Closing the underside of a floor robot's swivelling wheel unit, this part keeps hair off the gears and holds the axle in when the robot is lifted; 200,000 a year are needed. With the swivel axis and the floor as datum, in mm, it meets a frame at z 11 whose outline is a 38 circle cut to 24 wide, with the 2.0 axle along x in the joint and wheel hubs from x ±12.2. The frame's two hooks, 9 wide, come down at y ±11.8 to z 2.6 with 0.8 barbs facing outward, their holding faces at z 5.3; its 2.7 peg ends at (7.9, −10), z 4.3, and a gear 12.7 across turns on the axle between x −3.2 and −8.3.

The robot's weight pushes the axle up into the frame, so this cover only has to carry the axle and wheels when the machine is picked up. A thin ABS injection moulding that snaps on is enough, with 1.6 mm walls following the frame's outline.

Its face lies at z 3.5, which puts the inside at z 5.1. The gear reaches down to z 4.65 and would rub there. I leave the face high and add a local box under the gear, 11.8 × 11.6 mm, down to z 1.7. Only that small area comes close to the floor, and its fore and aft edges are rounded.

The hooks enter two windows of 10.5 × 4 mm and catch on ledges 1.4 mm thick, with 0.2 mm of play. They can be reached through the windows to open the unit. A 2.9 mm hole on the peg locates the cover, and half-bores of 2.2 mm complete the axle's bearings.

CAD program (CadQuery, mm):

```python
"""Carrier cover."""

import cadquery as cq

WALL = 1.8
THIN = 1.6  # wall of the inner mouldings
DRAFT = 1.0
PLAY = 0.2
LEAD = 0.3  # lead-in chamfers
RUN_BORE = 2.2
WHEEL_D = 22
AXLE_Z = WHEEL_D / 2
CARRIER_D, CARRIER_W = 38, 24
COVER_Z, GEAR_BOX, GEAR_BOX_Z = 3.5, (12, 11.6), 1.7
WINDOW = (10.5, 4)
WINDOW_Y = 11.7
HOOK_Z = 5.3
HOOK_LEDGE_Z = HOOK_Z + PLAY
PEG_AT, PEG_D = (7.9, -10), 2.8
HOOK_Y = WINDOW_Y + 0.1  # outer face of a hook at its barb


def carrier_body(inset, z1):
    """The round carrier with two flat sides, narrowing from the axle down to z1."""
    top = cq.Workplane("XY", origin=(0, 0, AXLE_Z))
    flats = top.rect(CARRIER_W - 2 * inset, 2 * CARRIER_D).extrude(z1 - AXLE_Z, taper=DRAFT)
    return top.circle(CARRIER_D / 2 - inset).extrude(z1 - AXLE_Z, taper=DRAFT).intersect(flats)


def gear_blister(t):
    """The box that bulges down under the axle's gear, t inside its outer face."""
    width = GEAR_BOX[0] - 0.2
    z0, z1 = COVER_Z + t + 0.2, GEAR_BOX_Z + t
    return (
        cq.Workplane("XY", origin=(-width / 2, 0, z0))
        .rect(width - 2 * t, GEAR_BOX[1] - 2 * t)
        .extrude(z1 - z0, taper=8)
    )


def make_carrier_cover():
    floor = COVER_Z + THIN
    blister = gear_blister(0).faces("<Z").edges("|X").fillet(1.6)
    axle_bore = cq.Workplane("YZ", origin=(0, 0, AXLE_Z)).circle(RUN_BORE / 2).extrude(CARRIER_W / 2 + 2, both=True)
    cover = (
        carrier_body(0, COVER_Z)
        .union(blister)
        .cut(carrier_body(THIN, floor))
        .cut(gear_blister(THIN))
        .cut(axle_bore)
    )

    # windows, with the ledges that the hooks catch
    ledge_y = HOOK_Y + 0.2 + 3.2 / 2
    ledges = (
        cq.Workplane("XY", origin=(0, 0, floor))
        .pushPoints([(0, ledge_y), (0, -ledge_y)])
        .rect(WINDOW[0] + 2.4, 3.2)
        .extrude(WALL)
    )
    windows = (
        cq.Workplane("XY", origin=(0, 0, HOOK_LEDGE_Z))
        .pushPoints([(0, WINDOW_Y), (0, -WINDOW_Y)])
        .rect(*WINDOW)
        .extrude(-3)
    )
    cover = cover.union(ledges).cut(windows)

    r = (PEG_D + 0.1) / 2
    peg_bore = (
        cq.Workplane("XZ", origin=(*PEG_AT, 0))
        .polyline([(0, COVER_Z), (r, COVER_Z), (r, floor - LEAD), (r + LEAD, floor), (0, floor)])
        .close()
        .revolve(360, (0, 0, 0), (0, 1, 0))
    )
    return cover.cut(peg_bore)


result = make_carrier_cover()
```
